All outside cables of an underwater vehicle enter its electronics housing through one end closure, with 30 bar of sea on its outer face.

Datum: the housing's axis and the flange's flat face.
- Flange: 114 mm outside, 84 mm bore, with six M3 threads on a 106 mm circle. It carries its own face seal, an O-ring of 90 mm bore and 2 mm cord.
- Fittings: 15, each with an M10 stem 18 mm long, a round head 17 mm in diameter outside with an O-ring of 11 mm bore under it, and inside a nut 5 mm thick, 14 across flats.
- Any one fitting must be tightened with a socket 20 mm across while its neighbours are in place.
- The nuts must pass the flange's bore.
- Room: 116 mm in diameter.
- Sea water, rinsed after use.
- Quantity: 50 a year.

Fifteen fittings in an 84 mm bore leave little choice of pattern. A 20 mm socket beside a 17 mm head needs 18.5 mm between centres. Eleven holes on a radius of 33 mm stand 18.6 apart, and four on 13.5 mm stand 19.1 apart. The rings are 19.5 mm apart. At 33 mm the corners of the nuts reach about 41 mm and clear the bore of 42.

The cap is a plain disc of 6061-T6, 114 mm in diameter, turned, drilled and anodised. The seal's groove is in the flange, so both faces stay flat for O-rings.

Thickness is 10 mm. As a plate resting on the bore's edge it sees about 59 MPa at the inner ring of holes. The metal left between them is 8.9 of 19.1 mm, so that becomes about 126 MPa, against a yield near 240. The 18 mm stems still have 3 mm to spare beyond their nuts. Holes are 10.2 mm for the fittings and 3.4 mm for the six screws.

The part in build123d (millimetres):

```python
"""Entry cap."""

import math
from build123d import *

CLEAR = {2: 2.4, 2.5: 2.9, 3: 3.4, 4: 4.5, 5: 5.5, 6: 6.6}  # ISO 273 medium
ENTRY_HOLE = 10.2
HULL_BORE = 100
COLLAR_OVER = 7
CAP_SCREWS, CAP_SCREW_OVER = 6, 3
HULL_CAP_T = 10
ENTRY_OUTER = 33
ENTRY_INNER = 13.5
polar = lambda r, angle: (r * math.cos(math.radians(angle)), r * math.sin(math.radians(angle)))
spaced = lambda r, start, *names: {name: polar(r, start + 360 / len(names) * k) for k, name in enumerate(names)}
ENTRIES = {**spaced(ENTRY_OUTER, 90, "depth", "vent", "starboard lamp", "starboard stern", "starboard upright", "minus", "plus", "port upright", "port stern", "port lamp", "tether"),
           **spaced(ENTRY_INNER, 45, "sonar", "gripper", "starboard bow", "port bow")}
DOWN = (Align.CENTER, Align.CENTER, Align.MAX)
CUT = Mode.SUBTRACT


def outline(corners, plane=Plane.XY, soften=fillet):
    """A face through corners (u, v) or (u, v, size), each rounded or chamfered by its size."""
    with BuildSketch(mode=Mode.PRIVATE) as sketch:
        Polygon(*[corner[:2] for corner in corners], align=None)
        for corner in corners:
            if corner[2:] and corner[2]:
                soften(sketch.vertices().sort_by_distance((*corner[:2], 0))[0], corner[2])
    face = sketch.face()
    return plane * (face if face.normal_at().Z > 0 else -face)


def section(corners, soften=chamfer):
    """The half section of a round piece through (radius, z, chamfer)."""
    return outline(corners, Plane.XZ, soften)


def cap_holes(bore):
    return [polar(bore / 2 + CAP_SCREW_OVER, 360 / CAP_SCREWS * k) for k in range(CAP_SCREWS)]


def cap_section(bore, thickness):
    r = bore / 2 + COLLAR_OVER
    return section([(0, -thickness), (r, -thickness, 0.6), (r, 0, 0.4), (0, 0)])


bore = HULL_BORE
thickness = HULL_CAP_T
entries = ENTRIES.values()

with BuildPart() as cap:
    revolve(cap_section(bore, thickness), Axis.Z)
    with Locations(*cap_holes(bore)):
        Cylinder(CLEAR[3] / 2, thickness, align=DOWN, mode=CUT)
    for entry in entries:
        with Locations(entry):
            Cylinder(ENTRY_HOLE / 2, thickness, align=DOWN, mode=CUT)

result = cap.part
```
